The rod of a gas-loaded cylinder pulls on a robot's link arm through this pin. The rod's eye turns on it through up to 170 degrees as the link arm swings.

From the outer face of the link arm's cheek inward, in mm: the cheek is 36 thick; the eye, 66 wide with a bronze bush of 50.1 bore, lies from 38 to 104; the inner boss begins at 106. Cheek and boss have one 50 H7 bore, which ends 146 deep. An M8 thread in the cheek's face lies 37 from the pin's axis.

The pull is 49 to 67 kN in normal work and 96 kN at worst. The pin can be reached only from outside, and must come out again after years in splash and dust. 400 a year.

Held at both ends, the pin bends little. With 96 kN spread over the eye, and the supports 107 mm apart between centres, the moment is about 1.8 kN m. On 50 mm diameter that gives 145 N/mm², easy for 42CrMo4.

The pin is turned to 49.97 mm, so it slides into the bore by hand. It is 144 mm long under its head, which gives 38 mm of support in the inner boss and leaves 2 mm to the bore's end.

A flat head, 96 mm across and 6 mm thick, stops it at the cheek. One M8 screw through the head, 37 mm off centre, keeps the pin from both turning and creeping out, so the eye turns on its bush and not the pin in the iron. An M16 thread in the head's middle takes a puller for the day it has seized. Before the pin is drawn, the link arm must be propped and the cylinder's pressure let off: while it is charged, the rod pulls on the pin with 49 kN or more.

The model, in CadQuery:

```python
"""Lever pin. z = 0 is the cheek's outer face, under the head; the pin runs inward from it, toward -z."""

import cadquery as cq

LEAD = 0.8  # chamfer on the pin's inner end
PITCH = 2  # M16
CLEAR = 9  # M8
TAP_DRILL = 14  # M16

PIN_D = 50
KEEPER_SPOT = (37, 0)

PIN_SLIDE = PIN_D - 0.03
PIN_HEAD = 6
LEVER_PIN_BAR = [
    (0, -144),
    (PIN_SLIDE / 2 - LEAD, -144),
    (PIN_SLIDE / 2, -144 + LEAD),
    (PIN_SLIDE / 2, 0),
    (48, 0),
    (48, PIN_HEAD - 1),
    (47, PIN_HEAD),
    (0, PIN_HEAD),
]

piece = cq.Workplane("XZ").polyline(LEVER_PIN_BAR).close().revolve(360, (0, 0), (0, 1))

piece = (
    piece.faces(">Z")
    .workplane(origin=(0, 0, PIN_HEAD))
    .pushPoints([KEEPER_SPOT])
    .hole(CLEAR, PIN_HEAD + 1)
)

# the thread takes a puller
piece = piece.faces(">Z").workplane(origin=(0, 0, PIN_HEAD)).hole(16, 24)

# A tap needs two pitches of drilled hole under its tip.
piece = piece.faces(">Z").workplane(origin=(0, 0, PIN_HEAD)).hole(TAP_DRILL, 24 + 2 * PITCH)

result = piece
```
